Needed: 5,000 a year of the plate that closes a planet carrier and carries its rear bearing. Its inner face at z = 0 lies on three posts, 41 mm across overall, with M3 threads on a 33.4 mm circle; between them, on a 12 mm radius, three planet pins of 6.010 to 6.025 mm stand 3.8 mm past that face, and each loads the plate with about 500 N at peak. A 25 x 42 x 9 mm bearing occupies z = -16 to -7 and takes 2,250 N, while a faster-turning input hub reaches in from below, 18 mm across up to z = -9.8 and 14 mm up to z = -5.8, with a 6 mm sun gear passing on through; the plate must come off again for service.

The pins already stand in exact positions, so they locate the plate and the three M3 screws only hold it. Its pin holes are reamed to 6.03 mm and 4 mm deep, a slip fit even on the largest pin, so the plate lifts off the pins without a puller. The bearing does need one: it is pressed on after the screws and covers their heads, so for service it is drawn off first, with a separator in the 1 mm gap between it and the plate, and a new one goes on afterwards.

I turn it from 42CrMo4 and grind the 25 mm journal for a light press in the bearing. A 27 mm shoulder, 1 mm high, keeps the bearing's outer ring off the plate.

The bore follows the input hub: 19.5 mm at the mouth, then 15 mm, which leaves 0.75 and 0.5 mm all round. The journal keeps 2.75 mm of wall. The plate is 6 mm thick, so 1 mm stays closed behind each pin's drilled hole and 2.8 mm under each sunk screw head.

The model, in CadQuery:

```python
"""Carrier plate. z = 0 bears on the posts; the planet pins locate it in holes that are a slip fit on every grade, so that it comes off them."""

import math
import cadquery as cq

SEAT = 0.01  # a ground k5 journal over its bearing's bore, or a sliding one under it
EDGE, RAMP = 0.4, 0.3  # lead-in chamfer; a lower step than RAMP is all chamfer
M3_CLEAR, M3_SINK = 3.4, 6
B3004_WIDTH = 16
B6905_BORE, B6905_WIDTH = 25, 9
NEEDLES_BORE, SHIM_WIDTH = 6, 0.5  # HK0609 and DIN 988
FLANGE_T = 7
MODULE = 0.4
SUN_TEETH, PLANET_TEETH, PLANETS = 12, 48, 3
ORBIT_R = MODULE * (SUN_TEETH + PLANET_TEETH) / 2
PLANET_W, PLANET_PLAY = 12, 0.2
GEAR_ROOM = PLANET_W + 2 * SHIM_WIDTH + PLANET_PLAY
HOUSING_L, RING_L, ADAPTER_L = 26, 32, 30
MAIN_DEPTH = 6  # main bearing below the flange's face
CARRIER_SHOULDER_L = 2.5
CAGE_D, DISC_T = 41, 7
POST_CIRCLE = 33.4
PIN_OVER = 0.015
PIN_D = NEEDLES_BORE + PIN_OVER
PIN_DRILL = 5.8
PIN_RELIEF = 1
PLATE_PIN_DEPTH = 4
PIN_SLIP = 0.015
PLATE_T = 6
PLATE_SHOULDER_D = 27
PLATE_SHOULDER_L = 1
PLATE_BORE = 15
PLATE_SINK = 3.2
PLATE_MOUTH_D, PLATE_MOUTH_L = 19.5, 7.2
CAP_H, REAR_SHIELD_T, FRAME_L = 23, 11, 83
Z_SHIELD = CAP_H
Z_FRAME = Z_SHIELD + REAR_SHIELD_T
Z_MOTOR = Z_FRAME + FRAME_L + FLANGE_T
Z_RING = Z_MOTOR + ADAPTER_L
Z_FACE = Z_RING + RING_L + HOUSING_L
Z_CARRIER = Z_FACE - MAIN_DEPTH - B3004_WIDTH
Z_GEARS = Z_CARRIER - CARRIER_SHOULDER_L - DISC_T
Z_PLATE = Z_GEARS - GEAR_ROOM
Z_PLATE_BEARING = Z_PLATE - PLATE_T - PLATE_SHOULDER_L - B6905_WIDTH


def polar(r, angle, *z):
    return (r * math.cos(math.radians(angle)), r * math.sin(math.radians(angle)), *z)


def circle_of(d, count, start=0):
    return [polar(d / 2, start + 360 * k / count) for k in range(count)]


def stepped(z, *steps, bore=False, edge=EDGE):
    """Corners (diameter, z) of a shaft or bore that rises from z by steps (diameter, up to); each outer edge is chamfered."""
    way, corners = -1 if bore else 1, []
    for k, (d, top) in enumerate(steps):
        below, above = (way * (d - steps[n][0]) / 2 if 0 <= n < len(steps) else math.inf for n in (k - 1, k + 1))
        low, high = (0 if not d else step if step < RAMP else min(edge, step / 2, (top - z) / 3) for step in (below, above))
        corners += [(d - 2 * way * low, z), (d, z + low)] if low > 0 else [(d, z)]
        corners += [(d, top - high), (d - 2 * way * high, top)] if high > 0 else [(d, top)]
        z = top
    return [corner for k, corner in enumerate(corners) if k == 0 or math.dist(corner, corners[k - 1]) > 1e-6]


def half_section(outside, inside):
    """The sketch that is revolved into a turned piece."""
    return cq.Workplane("XZ").polyline([(d / 2, z) for d, z in outside + inside[::-1]]).close()


PLANET_SPOTS = circle_of(2 * ORBIT_R, PLANETS)
POST_SPOTS = circle_of(POST_CIRCLE, PLANETS, 180 / PLANETS)
PLATE_END = Z_PLATE_BEARING - Z_PLATE
PLATE_OUTSIDE = stepped(PLATE_END, (B6905_BORE + SEAT, PLATE_END + B6905_WIDTH), (PLATE_SHOULDER_D, -PLATE_T), (CAGE_D, 0))
PLATE_INSIDE = stepped(PLATE_END, (PLATE_MOUTH_D, PLATE_END + PLATE_MOUTH_L), (PLATE_BORE, 0), bore=True)
UNDERSIDE = cq.Plane(origin=(0, 0, -PLATE_T), xDir=(1, 0, 0), normal=(0, 0, -1))

plate = (
    half_section(PLATE_OUTSIDE, PLATE_INSIDE)
    .revolve(360, (0, 0, 0), (0, 1, 0))
    .copyWorkplane(cq.Workplane("XY"))
    .pushPoints(PLANET_SPOTS)
    .circle((PIN_D + PIN_SLIP) / 2)
    .cutBlind(-PLATE_PIN_DEPTH)
    .pushPoints(PLANET_SPOTS)
    .circle(PIN_DRILL / 2)
    .cutBlind(-(PLATE_PIN_DEPTH + PIN_RELIEF))
    .copyWorkplane(cq.Workplane(UNDERSIDE))
    .pushPoints(POST_SPOTS)
    .cboreHole(M3_CLEAR, M3_SINK, PLATE_SINK)
)

result = plate
```
